Loose firebricks stand on end around the inside of a wood stove. Something must stop them from falling into the fire, yet let the owner replace them without tools.

Datum: the underside and fire-side face of the steel air duct that runs above the bricks.

- Bricks: 228.6 × 114.3 × 31.75 mm, 1.7 kg, at 114.8 mm pitch.
- In place, their tops are 11.6 mm below the duct. Their faces are 0.9 mm behind the duct's face at the sides, 3.9 mm behind at the back.
- Side bricks enter at the front, where no floor brick lies yet, 31.75 mm lower; they are raised, and the first two slid back.
- The duct's underside is at least 33 mm deep.
- Holders are needed for the six side bricks and the inner two of four back bricks.
- Logs knock against the bricks.
- 8,000 a year, eight per stove.

A small angle does the job: one leg welded under the duct, the other hanging in front of the brick.

The hanging leg's length is the size that matters. At 32 mm it covers the top 20 mm of a brick in place. While a side brick still stands 31.75 mm lower, its top clears the leg by 11 mm, so it slips underneath and is lifted behind. A floor brick slid in under the last one keeps it up.

The upper leg is 26 mm deep, which leaves weld room on the duct. The angle is 80 mm long, most of a brick's width.

It is 3.04 mm S235 sheet, laser-cut with one fold. The same piece fits the sides, set 3 mm proud of the duct's face, and the back, set flush.

The part in FreeCAD (millimetres):

```python
"""Brick tab."""

import math

import FreeCAD as App
import Part
from FreeCAD import Vector

GA11 = 3.04
TAB_L = 80

# Section of sheet GA11 thick, folded at the corner to an inside radius of GA11
y = -TAB_L / 2
bend = Vector(2 * GA11, y, -2 * GA11)
mid = Vector(-math.sqrt(0.5), 0, math.sqrt(0.5))

p1 = Vector(26, y, 0)
p2 = Vector(2 * GA11, y, 0)
p3 = Vector(0, y, -2 * GA11)
p4 = Vector(0, y, -32)
p5 = Vector(GA11, y, -32)
p6 = Vector(GA11, y, -2 * GA11)
p7 = Vector(2 * GA11, y, -GA11)
p8 = Vector(26, y, -GA11)

section = Part.Wire([
    Part.LineSegment(p1, p2).toShape(),
    Part.Arc(p2, bend + mid * (2 * GA11), p3).toShape(),
    Part.LineSegment(p3, p4).toShape(),
    Part.LineSegment(p4, p5).toShape(),
    Part.LineSegment(p5, p6).toShape(),
    Part.Arc(p6, bend + mid * GA11, p7).toShape(),
    Part.LineSegment(p7, p8).toShape(),
    Part.LineSegment(p8, p1).toShape(),
])
tab = Part.Face(section).extrude(Vector(0, TAB_L, 0))

result = tab
Part.show(result)
```
